- Turns a quarter in a glass stopcock to open or shut an air line on a 20 L vacuum filter. Fingers turn it, at 1 N m or less, and friction holds the setting.
- Datum: the point where the plug's axis crosses the glass's 5.2 mm air passage at right angles.
- Polished glass barrel: 16 mm to each side of the datum, its bore narrowing evenly from 15.2 to 8.8 mm.
- Wide side: a knurled acetal handle, 6.08 mm thick and 39 mm long, crosses the axis at 24 mm. It lies in line with the flow when open.
- Narrow side: a 1.5 mm washer on the barrel's end, an 8 x 3 O-ring, then an M8 x 1.25 nut from 20 to 28 mm. They keep the plug drawn in. The washer must turn with the plug; its 8.2 mm hole has a flat 3.1 mm from the centre.
- Full vacuum, 0.098 MPa; water and ethanol vapour; 5 to 80 °C.
- 1,000 a year.

The plug must seal on glass yet turn under the fingers. PTFE slides on polished glass without grease, and ethanol does not attack it. It cannot be injection moulded like other plastics, so the plug is turned from rod, then milled and drilled.

- **Taper:** 1:5, as in the barrel. It starts 1 mm outside the wide end and stops 2.5 mm short of the narrow end. As PTFE creeps, the nut can draw the plug in by 2 mm, until the end of the tail's flat meets the washer. That takes up 0.4 mm on the diameter.
- **Air hole:** 5 mm. After a quarter turn, about 40° of solid taper separates it from the passage: π × 12 × 40/360 = 4 mm.
- **Handle hole:** 6 mm, so it grips the 6.08 mm handle. It is parallel to the air hole, so the handle shows the setting. The 13 mm head leaves 3.5 mm of PTFE on each side.
- **Tail:** 8 mm, threaded M8, with a flat 3 mm from the axis. The flat turns the washer with the plug, so the glass cannot unwind the nut.

The part in CadQuery (millimetres):

```python
"""Plug."""

import cadquery as cq

BARREL_HALF = 16
PLUG_R, PLUG_TAPER = 6, 0.1  # 1:5 on the diameter, as ASTM E911 has it for PTFE plugs
PLUG_HOLE = 5
HEAD_R = 6.5
HEAD_END = 30
HANDLE_X = 24
HANDLE_D = 6
TAIL_D = 8
TAIL_END = 28
TAIL_FLAT = 3
NUT_D = 14


def to_axis(profile):
    return [(0, profile[0][1]), *profile, (0, profile[-1][1])]


def plug_r(x):
    return PLUG_R - PLUG_TAPER * x


PLUG_SHOULDER = BARREL_HALF - 2.5  # leaves the nut room to draw the taper in
PLUG_PROFILE = [(HEAD_R - 0.5, -HEAD_END), (HEAD_R, 0.5 - HEAD_END), (HEAD_R, -BARREL_HALF - 1),
                *[(plug_r(x), x) for x in (-BARREL_HALF - 1, PLUG_SHOULDER)],
                (TAIL_D / 2, PLUG_SHOULDER), (TAIL_D / 2, TAIL_END - 0.8), (TAIL_D / 2 - 0.8, TAIL_END)]

plug = cq.Workplane("XZ").polyline(to_axis(PLUG_PROFILE)).close().revolve(360, (0, 0), (0, 1))

flat = (
    cq.Workplane("XY", origin=(TAIL_FLAT, 0, PLUG_SHOULDER + 0.5))  # keys the washer
    .box(TAIL_D, TAIL_D, TAIL_END, centered=(False, True, False))
)

holes = (
    cq.Workplane("YZ")
    .circle(PLUG_HOLE / 2)
    .moveTo(0, -HANDLE_X)
    .circle(HANDLE_D / 2)
    .extrude(NUT_D, both=True)
)

result = plug.cut(flat).cut(holes)
```
